The topmost rung of a ruined-looking display ladder has lost its left rail but should still show the shoulder and a stump of the tenon that once entered it. It is carried by the right rail only. From that rail's inner face, along the rung, a mortise 26 mm thick and 38 high runs 54.8 mm outward, with 6 mm corners and a 3 mm lead-in, and slopes so that the free end droops 10 degrees. The free end may reach no more than 550 mm. A hand may pull it there with 250 N, forward or down; nobody is meant to stand on it, yet people pass underneath. It stays indoors, and 12 are made each year.

To show the lost joint the rung has to be long: its shoulder sits 405 mm out and the broken stump ends at about 500 mm. A 250 N pull there makes 125 Nm at the rail.

The worn stump's 18 × 28 mm section, with its rounded edges, would see about 95 MPa if it were used inside the mortise, so the tenon fills the mortise there, at 25.8 × 37.8 mm. In oak that gives 32 MPa forward, over the 30 for graded timber, so ordinary graded stock won't do. The rung must be cut from clear oak with its grain straight along the tenon, which breaks at about 95 MPa, three times as much, and I ask for a pull test.

The rung slopes down out of its mortise, so it is glued. The body is 36 mm thick, sags along its length and widens again to 56 mm at the far shoulder. The stump beyond thins toward its tip, where the bending is small. Everything can be routed from front and back.

CAD program (FreeCAD, mm):

```python
"""Rung f."""

import math

import FreeCAD as App
import Part
from FreeCAD import Vector

SLANT = 10  # the rung droops toward its broken end
DEPTH = 70
LONG = (105, 159)  # the long rail's left and right face at the rung
SLIM = (26, 38)  # the mortise, whose tenon alone carries the rung
WORN = (18, 28)  # what stands in the open of the tenons
TENON_R = 6  # tenon edges suit the routed mortise's corners
ROOT_R = 3  # fillet at a tenon's root, and the mortise's lead-in that clears it
PLAY = 0.2  # a tenon is this much under its mortise, and is knocked home
THICK = 36  # of the body, which is round at its waist
LAND = 2  # flat left between the rounds
BODY = {-405: (-85, -29), -345: (-75, -28), -245: (-58, -19), -145: (-42, -4), -70: (-31, 8), 0: (-26, 27)}
PROUD = 36  # tenon beyond the right rail
TRIM = 2  # a tenon is this much longer until its end is shaped
TIP_R = 6  # a rung's end keeps the cutter's radius
BLUNT = [(-8, -26), (0, -13), (0, 13), (-8, 26)]  # a tenon's end, from its tip
STUMP = (-505, -55)  # what is left of the free tenon: its end, and the height of its middle
RUNG_BREAK = [(-424, -76), (-456, -64), (-488, -62), (STUMP[0], -53), (-482, -34)]
SPLINTER = [(-415, 10), (-510, 3)]  # a broken end thins out: (x, half its thickness)


def beyond(points, radius, way):
    """All that lies past a line of points, in the direction way."""
    first, last = points[0], points[-1]
    outline = [*points, (last[0] + way, last[1]), (first[0] + way, first[1]), first]
    wire = Part.makePolygon([Vector(x, -THICK, z) for x, z in outline])
    solid = Part.Face(wire).extrude(Vector(0, 2 * THICK, 0))
    corners = [
        edge
        for edge in solid.Edges
        if edge.BoundBox.YLength > THICK and first[1] + 1 < edge.CenterOfMass.z < last[1] - 1
    ]
    return solid.makeFillet(radius, corners)


def rung_body():
    """A rung's body, from shoulder to shoulder."""
    under, top = ([Vector(x, 0, row[side]) for x, row in BODY.items()] for side in (0, 1))
    lower, upper = Part.BSplineCurve(), Part.BSplineCurve()
    lower.interpolate(under)
    upper.interpolate(top[::-1])
    wire = Part.Wire([
        lower.toShape(),
        Part.LineSegment(under[-1], top[-1]).toShape(),
        upper.toShape(),
        Part.LineSegment(top[0], under[0]).toShape(),
    ])
    face = Part.Face(wire)
    halves = [face.extrude(Vector(0, side * THICK / 2, 0)) for side in (-1, 1)]
    body = halves[0].fuse(halves[1]).removeSplitter()
    long_edges = [
        edge for edge in body.Edges if edge.BoundBox.XLength > 1 and abs(edge.CenterOfMass.y) > 1
    ]
    return body.makeFillet((THICK - LAND) / 2, long_edges)


start, end = min(BODY), max(BODY)
inside = (LONG[1] - LONG[0]) / math.cos(math.radians(SLANT))  # length of the mortise
fit = [size - PLAY for size in SLIM]

# Each tenon as (x of its shoulder, height of its middle, way it points, length, section)
tenons = [
    (end, 0, 1, inside, fit),
    (end + inside, 0, 1, PROUD + TRIM, WORN),
    (start, STUMP[1], -1, start - STUMP[0] + TRIM, WORN),
]

part = rung_body()
for x, middle, way, reach, (width, height) in tenons:
    corner = Vector(min(x, x + way * reach), -width / 2, middle - height / 2)
    tenon = Part.makeBox(reach, width, height, corner)
    tenon = tenon.makeFillet(
        TENON_R - PLAY / 2, [edge for edge in tenon.Edges if edge.BoundBox.XLength > 1]
    )
    root = App.BoundBox(
        x - 0.5, -width / 2 - 0.5, middle - height / 2 - 0.5,
        x + 0.5, width / 2 + 0.5, middle + height / 2 + 0.5,
    )
    part = part.fuse(tenon)
    part = part.makeFillet(ROOT_R, [edge for edge in part.Edges if root.isInside(edge.BoundBox)])

# What is cut off each end: the corners of the tenon, and the break
blunt = [(end + inside + PROUD + along, up) for along, up in BLUNT]
part = part.cut(beyond(blunt, TIP_R, 2 * DEPTH)).cut(beyond(RUNG_BREAK, TIP_R, -2 * DEPTH))

root, tip = SPLINTER
outline = [tip, root, (root[0], THICK), (tip[0], THICK), tip]
wire = Part.makePolygon([Vector(x, y, -2 * DEPTH) for x, y in outline])
waste = Part.Face(wire).extrude(Vector(0, 0, 4 * DEPTH))
part = part.cut(waste).cut(waste.mirror(Vector(0, 0, 0), Vector(0, 1, 0)))

result = part
Part.show(result)
```
